When our mower runs head-on into a tree, its floating shell stops and the chassis runs on for 5 mm, until plastic meets plastic. Two of these parts should soften the last 2 mm. The chassis weighs 6 kg and moves at 0.37 m/s, which makes 0.4 J for the pair.

Each sits on the edge of a plastic sheet, 2.4 mm thick, at the back of a notch 22.4 mm wide. The chassis face that it must meet stands upright, 13 mm from that edge at rest, and reaches 8 mm above the sheet's middle. Below the sheet's middle, 10 mm is free.

It has to go on by hand, without glue or screws, and stay on through years of bumps, damp and frost. Yearly need: 40,000.

The face is 13 mm away and the first 3 mm must stay free, so the nose stands 10 mm out from the sheet's edge. That leaves 2 mm of squeeze, on average a fifth of its length.

The nose is 22 mm wide and 11.4 mm high, about 250 mm², but only the sheet's 2.4 mm edge backs it. From there the push spreads at roughly 45° and fills the nose after 4.5 mm; that stretch works like a section of about 127 mm². In EPDM with a modulus near 4 MPa, each buffer has 4 / (4.5 / 127 + 5.5 / 250) = 70 N/mm. Two of them take ½ × 140 × 2² = 280 N mm, only 0.28 J of the 0.4 J asked for. So the EPDM must be harder, about 70 Shore A, with a modulus near 6 MPa: each buffer then has about 104 N/mm, and two take ½ × 208 × 2² = 416 N mm, which is enough. The squeeze is uneven, though: the 4.5 mm next to the sheet take 208 × 4.5 / (6 × 127) = 1.2 of the 2 mm, over a quarter of their length, and the edge itself presses with 208 / (2.4 × 22) = 3.9 MPa. The exact hardness is to be settled by test, and so is whether the edge cuts into the rubber over years of bumps.

Behind the nose, two jaws 5 mm long grip the sheet. Their slot is 2.2 mm for 2.4 mm of plastic, and flares at its mouth so that it can be pushed on by hand. A bump only presses it on further. One profile runs through the whole width, so a simple two-plate mould will do.

The part in OpenSCAD (millimetres):

```openscad
// Bump buffer. Its jaws grip the sheet's edge, which lies at x = 0 with its middle at y = 0; y is upright, and z runs along the edge

$fn = 96;
eps = 0.01;

DECK_WALL = 2.4;
BUFFER_WIDE = 22;
BUFFER_NOSE = 10;
BUFFER_JAW = [5, 4.5];

long = BUFFER_JAW[0];
thick = BUFFER_JAW[1];
slot = DECK_WALL / 2 - 0.1;
half = DECK_WALL / 2 + thick;
nose_radius = 1.5;
jaw_radius = 0.5;
lead_in = [1, 0.5];

module body() {
    hull()
        for (side = [-1, 1]) {
            translate([-BUFFER_NOSE + nose_radius, side * (half - nose_radius)])
                circle(r = nose_radius);
            translate([long - jaw_radius, side * (half - jaw_radius)])
                circle(r = jaw_radius);
        }
}

// The gap between the jaws, flared at its mouth
module gap() {
    polygon([
        [0, -slot],
        [long - lead_in[0], -slot],
        [long, -slot - lead_in[1]],
        [long + eps, -slot - lead_in[1]],
        [long + eps, slot + lead_in[1]],
        [long, slot + lead_in[1]],
        [long - lead_in[0], slot],
        [0, slot]
    ]);
}

linear_extrude(height = BUFFER_WIDE)
    difference() {
        body();
        gap();
    }
```
